Design the wheel that turns the last pinion of a small servo, passing 71 mN m at stall and a third of that for long, reversing, in grease. It is fixed on the pinion's end, where 12 teeth of module 0.3, shifted +0.4, are turned down to 4.1 mm over a length of 1.2 up to a shoulder. The first 0.2 of that length tapers up from 3.9 mm. Its steel driver has 10 teeth of the same module and shift, 7.05 mm away, spanning the whole seat; on the other side a 4 mm shaft stands 7.95 mm away, with wider steps 0.45 below the shoulder and 1.55 above it. We need 50,000 a year.

The centres give 2 x 7.05 / 0.3 - 10 = 37 teeth. Shifted -0.4, the wheel is 11.46 mm across and clears the 4 mm shaft by 0.22 mm. A wheel with two more teeth would touch it.

The tooth force is 71 / 5.55 = 12.8 N. On a 1.2 mm face that is about 1,010 MPa of contact stress. Brass would see some 820 MPa and dent, so the wheel is hobbed from 42CrMo4, bought quenched and tempered to 30 HRC. It needs no heat treatment that could warp a thin disc.

The bore is broached to the pinion's tooth form. It is 0.03 mm tight on the tips, which centres the wheel, and 0.02 mm free on the flanks, so it presses on without jamming. The teeth take the torque. The pinion's tapered end starts the press, and a 120 degree countersink guides it in. The 1.2 mm thickness uses the whole seat and stays inside the gap between the steps.

The part in CadQuery (millimetres):

```python
"""Third wheel, drawn upside down: the countersunk face at z = 1.2 lies on the pinion's shoulder."""

import math
import cadquery as cq


class Gear:
    """Involute spur teeth."""

    module, pressure = 0.3, 20

    def __init__(self, teeth, shift, backlash=0):
        self.teeth, self.shift, self.backlash = teeth, shift, backlash

    @property
    def pitch_d(self):
        return self.module * self.teeth

    @property
    def tip_d(self):
        return self.pitch_d + 2 * self.module * (1 + self.shift)

    @property
    def root_d(self):
        return self.pitch_d - 2 * self.module * (1.25 - self.shift)

    @property
    def base_d(self):
        return self.pitch_d * math.cos(math.radians(self.pressure))

    def flank(self, d):
        """The point at diameter d on the upper flank of the tooth that stands on +x."""
        pressure, roll = math.radians(self.pressure), math.acos(min(self.base_d / d, 1))
        thickness = self.module * (math.pi / 2 + 2 * self.shift * math.tan(pressure)) - self.backlash
        angle = thickness / self.pitch_d + math.tan(pressure) - pressure - math.tan(roll) + roll
        return d / 2 * math.cos(angle), d / 2 * math.sin(angle)


SHIFT = 0.4
EARLY_BACKLASH = 0.05  # thins the wheel's teeth, so that they run free with centres up to 0.06 mm too close
THIRD_WHEEL = Gear(37, -SHIFT, EARLY_BACKLASH)
THIRD_PINION = Gear(12, SHIFT)
PRESS = 0.03
FLANK_PLAY = 0.02
MOUTH_ANGLE = 120
SEAT_D = 4.1
PILOT_D = 3.4
WHEEL_W = 1.2


def toothed_disc(gear, height, tip_d=None):
    """A gear's solid, with a tooth on +x; tip_d tops the teeth."""
    tip_d, start_d = tip_d or gear.tip_d, max(gear.base_d, gear.root_d - 0.02)
    upper = [gear.flank(start_d + (tip_d - start_d) * (k / 5) ** 1.5) for k in range(6)]
    lower = [(x, -y) for x, y in upper]
    foot_x, foot_y = upper[0][0] * 0.8, upper[0][1] * 0.8
    tooth = (
        cq.Workplane("XY")
        .moveTo(*lower[0])
        .spline(lower[1:], includeCurrent=True)
        .threePointArc((tip_d / 2, 0), upper[-1])
        .spline(upper[-2::-1], includeCurrent=True)
        .lineTo(foot_x, foot_y)
        .lineTo(foot_x, -foot_y)
        .close()
        .extrude(height)
        .val()
    )
    teeth = cq.Workplane("XY").polarArray(0, 0, 360, gear.teeth).eachpoint(lambda loc: tooth.moved(loc))
    return cq.Workplane("XY").circle(gear.root_d / 2).extrude(height).union(teeth)


def seat_teeth(pinion):
    """The spaces of a wheel's bore, a little wider than the pinion's teeth that enter them."""
    return Gear(pinion.teeth, pinion.shift, -FLANK_PLAY)


# The wheel's toothed bore, tight on the tips of the pinion's seat, and countersunk on top, where the pinion enters.
result = (
    toothed_disc(THIRD_WHEEL, WHEEL_W)
    .faces(">Z")
    .workplane(origin=(0, 0, 0))
    .cskHole(PILOT_D, SEAT_D, MOUTH_ANGLE)
    .cut(toothed_disc(seat_teeth(THIRD_PINION), WHEEL_W, SEAT_D - PRESS))
)
```
